Close the rear end of an 80 mm servo motor over its encoder and bring the signal cable out at the top. z = 0 is the joint with the rear shield; x is right and y up from the axis, seen from behind.

- Shield: pilot 61.95 mm, 2.5 mm high.
- M3 threads for the cap lie beyond the shield at (21.5, 35.5) and the three points a quarter turn on.
- M4 screw heads, 7 mm wide, stand on the shield at (-21.5, 35.5) and likewise round.
- The motor's M6 flange screws, with heads 10 mm wide, lie far in front of the shield at (±31.8, ±31.8). They are reached from behind along the motor's recessed corners, which the cap must leave open.
- Board: 46 mm across, back face at z = 8.6, with wiring up to z = 14.7.
- Cable: leaves upward at z = 12. A ferrule, body 7.4 mm with a 9.3 × 0.5 mm flange, earths its screen to the cap. Above it sits a rubber grommet, 9.5 × 3 mm, to be squeezed 0.5 mm by a plate of 19 × 11.5 mm with M2 screws 7 mm either side. An 11.3 × 5.7 × 3 mm plug must pass in from outside.

IP54; within 80 mm square and 22 mm long. 5,000 a year.

A hollow cap with notches and a stepped outline is cheap to cast and slow to mill, so it is A380, die-cast and parted at the joint face. The outside has 1.5° of draft and the inside 3°.

The base is 78 mm square and 6 mm thick, notched round the M4 heads so the cap comes off without disturbing them. A crown 62 mm square rises to 18 mm. The roof is 2.2 mm, which leaves 1.1 mm above the wiring.

The joint bore is turned to 62 mm over the pilot, with a step 1.2 mm deep that squeezes a 1.5 mm O-ring.

A flat is milled on top for the clamp plate. Its 8 mm hole passes the plug end on, 5.7 × 3 mm. The seat above is 9.5 mm wide and 3 deep: flange and grommet make 3.5, so the plate squeezes the rubber by 0.5. The seat's floor stays unpainted for the screen. The M2 threads are blind, so no water follows the screws.

The part in build123d (millimetres):

```python
"""Encoder cap."""

from math import atan2, cos, degrees, hypot, radians, sin, tan
from build123d import *

X_CAP = 215
X_CROWN = 221
X_END = 233
PITCH = {2: 0.4, 2.5: 0.45, 3: 0.5, 4: 0.7, 5: 0.8, 6: 1.0}
TAP_DRILL = {2: 1.6, 2.5: 2.05, 3: 2.5, 4: 3.3, 5: 4.2, 6: 5.0}
CLEARANCE = {2: 2.4, 2.5: 2.7, 3: 3.4, 4: 4.5, 5: 5.5, 6: 6.6}
DRILL_POINT = 140
CORD_ROOM = 1.2
CORD_GROOVE_W = 2
FRAME = 80
FRAME_FLAT = 51
RECESS_R = 8.5
FRAME_EDGE_R = 1
CAP_SCREW_AT = (21.5, 35.5)
DRAFT_OUT, DRAFT_IN = 1.5, 3
STOCK = 0.5  # on the machined faces of die castings
CAP_PILOT_D, CAP_PILOT_H = 62, 2.5
CAP_BASE, CAP_FLAT = 78, 50
CAP_BASE_T, CAP_L = X_CROWN - X_CAP, X_END - X_CAP
CAP_NOTCH_AT, CAP_NOTCH_R = (-22.5, 34), 5.5
CROWN, CROWN_CORNER_D, CROWN_RIDGE_R, CAP_EDGE_R = 62, 62, 1.5, 0.5
CROWN_SCALLOP_AT, CROWN_SCALLOP_R = (21, 30.5), 8
CAP_ROOM_D, CAP_WALL = 50, 2.2
CAP_BORE = [(CAP_PILOT_D + 2 * CORD_GROOVE_W, 0), (CAP_PILOT_D + 2 * CORD_GROOVE_W, CORD_ROOM), (CAP_PILOT_D, CORD_ROOM, 0.3),
            (CAP_PILOT_D, CAP_PILOT_H + 0.5)]
PAD_Y, PAD_Z = 30.5, 12  # the milled seat of the clamp plate, and the cable's place on it
CLAMP_SCREW_X = 7
CLAMP_TAP = 4.6  # blind, so that no water follows the screws
CAP_HOLE_D, SIGNAL_SEAT_D, SIGNAL_SEAT = 8, 9.5, 3  # the plug goes through the hole end on; the seat's floor is bare


def polar(r, angle):
    return r * cos(radians(angle)), r * sin(radians(angle))


def spun(point, angle):
    """A point turned about the origin."""
    return polar(hypot(*point[:2]), degrees(atan2(point[1], point[0])) + angle)


def pinwheel(point):
    return [spun(point, 90 * k) for k in range(4)]


def chain(profile, inside=False):
    """A turned profile as (radius, z), with its chamfers cut."""
    beyond = 999 if inside else 0
    points = [Vector(beyond, profile[0][1]), *(Vector(p[0] / 2, p[1]) for p in profile), Vector(beyond, profile[-1][1])]
    out = []
    for before, corner, after, p in zip(points, points[1:], points[2:], profile):
        size = p[2] if len(p) > 2 else 0
        out += [corner + (before - corner).normalized() * size, corner + (after - corner).normalized() * size] if size else [corner]
    return [(round(v.X, 4), round(v.Y, 4)) for v in out]


def half_section(points, rounded=0):
    """A sketch to revolve, through (radius, z)."""
    with BuildSketch(Plane.XZ) as sketch:
        Polygon(*points, align=None)
        if rounded:
            fillet([v for v in sketch.vertices() if v.X > 0], rounded)
    return sketch.sketch


def bored(bore):
    """The half section of what a bore takes away."""
    return half_section(chain(bore, True) + [(0, bore[-1][1]), (0, bore[0][1])])


def drill_depth(size, depth):
    """Full-diameter depth of the core hole under a thread."""
    return round(depth + 2 * PITCH[size], 1)


def point_length(d):
    return d / 2 / tan(radians(DRILL_POINT / 2))


def blind(d, depth):
    """A drilled hole from z = 0 down."""
    with BuildPart() as hole:
        revolve(half_section([(0, 0), (d / 2, 0), (d / 2, -depth), (0, -depth - point_length(d))]), Axis.Z)
    return hole.part


def tapped(size, depth):
    """A blind tapped hole from z = 0 down."""
    with BuildPart() as hole:
        add(blind(TAP_DRILL[size], drill_depth(size, depth)))
        Cylinder(size / 2, depth, align=(Align.CENTER, Align.CENTER, Align.MAX))
    return hole.part


def frame_outline(size=FRAME, flat=FRAME_FLAT):
    """The motor's square, its corners recessed for the flange screws."""
    with BuildSketch() as sketch:
        Rectangle(size, size)
        with GridLocations(flat + 30, flat + 30, 2, 2):
            RectangleRounded(30, 30, RECESS_R, mode=Mode.SUBTRACT)
        fillet([v for v in sketch.vertices() if max(abs(v.X), abs(v.Y)) > size / 2 - 0.01], FRAME_EDGE_R)
    return sketch.sketch


def u_slots(places, width, reach=14):
    """Slots with a round end at each place (x, y, direction in which it opens)."""
    with BuildSketch() as sketch:
        for x, y, way in places:
            with Locations(Location((x, y), way) * Pos(reach / 2, 0)):
                SlotCenterToCenter(reach, width)
    return sketch.sketch


CAP_HOLES = pinwheel(CAP_SCREW_AT)
CLAMP_SCREWS = [(x, 0) for x in (-CLAMP_SCREW_X, CLAMP_SCREW_X)]


def lean(height, angle=DRAFT_IN):
    return height * tan(radians(angle))


def cast_encoder_cap():
    """As it leaves the die, parted at its joint face."""
    with BuildPart() as cap:
        with BuildSketch(Plane.XY.offset(-STOCK)) as base:
            add(frame_outline(CAP_BASE, CAP_FLAT))
            add(u_slots([(*at, 90 + 90 * k) for k, at in enumerate(pinwheel(CAP_NOTCH_AT))], 2 * CAP_NOTCH_R), mode=Mode.SUBTRACT)
            fillet(base.vertices(Select.LAST), 0.8)
        extrude(amount=CAP_BASE_T + STOCK, taper=DRAFT_OUT)
        with BuildSketch(Plane.XY.offset(CAP_BASE_T)) as crown:
            Rectangle(CROWN, CROWN)
            with Locations(*pinwheel(CROWN_SCALLOP_AT), *pinwheel(CROWN_SCALLOP_AT[::-1])):
                Circle(CROWN_SCALLOP_R, mode=Mode.SUBTRACT)
            with PolarLocations(CROWN_CORNER_D / 2, 4, 45):
                Rectangle(20, 20, align=(Align.MIN, Align.CENTER), mode=Mode.SUBTRACT)
            fillet(crown.vertices(Select.LAST), CROWN_RIDGE_R)
            fillet([v for v in crown.vertices() if max(abs(v.X), abs(v.Y)) > CROWN / 2 - 0.01], FRAME_EDGE_R)
        extrude(amount=CAP_L - CAP_BASE_T, taper=DRAFT_OUT)
        fillet(cap.edges().group_by(Axis.Z)[-1], CAP_EDGE_R)
        mouth, room, roof = CAP_PILOT_D / 2 - STOCK, CAP_ROOM_D / 2, CAP_L - CAP_WALL
        revolve(half_section([(0, -3), (mouth + 0.4, -3), (mouth - 0.1, CAP_PILOT_H), (room, CAP_PILOT_H), (room - lean(roof - CAP_PILOT_H), roof), (0, roof)], 1),
                Axis.Z, mode=Mode.SUBTRACT)
    return cap.part


def on_pad(x):
    return Location((x, PAD_Y, PAD_Z), (-90, 0, 0))


with BuildPart() as cap:
    add(cast_encoder_cap())
    split(bisect_by=Plane.XY)
    revolve(bored(CAP_BORE), Axis.Z, mode=Mode.SUBTRACT)
    with Locations((0, PAD_Y, CAP_BASE_T)):
        Box(32, 2, CAP_L, align=(Align.CENTER, Align.MIN, Align.MIN), mode=Mode.SUBTRACT)
    with Locations(*CAP_HOLES):
        Hole(CLEARANCE[3] / 2)
    with Locations(on_pad(0)):
        CounterBoreHole(CAP_HOLE_D / 2, SIGNAL_SEAT_D / 2, SIGNAL_SEAT, 8)
    with Locations(*(on_pad(x) for x, _ in CLAMP_SCREWS)):
        add(tapped(2, CLAMP_TAP), mode=Mode.SUBTRACT)

result = cap.part
```
